Under the steering pivot of a field vehicle's wheel, this part joins the pivot's flange to the welded structure that carries the wheel. From the pivot axis, x runs outboard and y toward the vehicle's middle. The flange above is 125 mm across, with a 54 mm spigot 8 mm long, four M12 threads on a 100 mm circle at 45 degrees, and a 6 mm dowel at x = -50. A vertical steel plate stands at x = -86; two upright webs, 12 mm thick, stand below at y = 59 and -156. A removable side cover lies at x = 64, with M6 screws 6 mm below the flange face at y = -125, -75, -25 and 25. The drive's motor starts at y = -168. The wheel brings 5.3 kN upward, and 1.33 kN fore and aft at the ground, 800 mm below. Twenty a year.

The fore-and-aft push makes the large load: 1.33 kN x 0.8 m = 1.07 kN m, which the plate must take from the flange to webs 215 mm apart.

I use 12 mm S355 plate, 150 x 227 mm, cut by laser and welded to the side plate and both webs. At the flange's edge, push and wheel load together bend it with about 600 N m. Over 150 x 12²/6 = 3,600 mm³ that is 167 MPa, half the yield. The thickness also leaves 3 mm of metal on each side of the M6 threads in the outer edge, which hold the cover.

The ends are flush with the webs' outer faces, and the rear one stays 6 mm off the motor. A 54.3 mm hole centres the spigot. Four 13.5 mm holes pass the M12 bolts, and a 6 mm dowel hole sets the wheel's direction to the pivot. Dowel hole and edge threads are cut in the finished weldment, after its distortion.

The model, in CadQuery:

```python
"""Carrier top."""

import cadquery as cq

WHEEL_PCD, WHEEL_SPIGOT = 100, 54  # the pivot flange's bolt circle and its spigot
DOWEL_D = 6
CARRIER_T = 12
CARRIER_X = (-86, 64)
CARRIER_FRONT_Y = 65
WEB_Y = (59, -156)
TOP_SCREWS_Y = (-125, -75, -25, 25)
KINGPIN_DOWEL = (-WHEEL_PCD / 2, 0)
PITCH = {3: 0.5, 4: 0.7, 5: 0.8, 6: 1, 8: 1.25, 10: 1.5, 12: 1.75}
CLEAR = {3: 3.4, 4: 4.5, 5: 5.5, 6: 6.6, 8: 9, 10: 11, 12: 13.5}
EDGE_THREAD = 12


def blind_tap(start, d, depth):
    """A thread going in along -X, with the tap drill's hole and its point beyond."""
    core, floor = (d - PITCH[d]) / 2, depth + 4 * PITCH[d]
    return (
        cq.Workplane("XY", origin=start)
        .polyline([
            (0, 0),
            (0, d / 2),
            (-depth, d / 2),
            (-depth, core),
            (-floor, core),
            (-floor - 0.6 * core, 0),
        ])
        .close()
        .revolve(360, (0, 0, 0), (1, 0, 0))
    )


back_y = WEB_Y[1] - CARRIER_T / 2

top = (
    cq.Workplane("XY")
    .box(CARRIER_X[1] - CARRIER_X[0], CARRIER_FRONT_Y - back_y, CARRIER_T)
    .translate((sum(CARRIER_X) / 2, (CARRIER_FRONT_Y + back_y) / 2, 0))
    .edges("|Z")
    .fillet(3)
    .faces(">Z")
    .workplane(origin=(0, 0, 0))
    .hole(WHEEL_SPIGOT + 0.3)
    .faces(">Z")
    .workplane(origin=(0, 0, 0))
    .polarArray(WHEEL_PCD / 2, 45, 360, 4)
    .hole(CLEAR[12])
    .faces(">Z")
    .workplane(origin=(0, 0, 0))
    .pushPoints([KINGPIN_DOWEL])
    .hole(DOWEL_D)
)
for y in TOP_SCREWS_Y:
    top = top.cut(blind_tap((CARRIER_X[1], y, 0), 6, EDGE_THREAD))

result = top
```
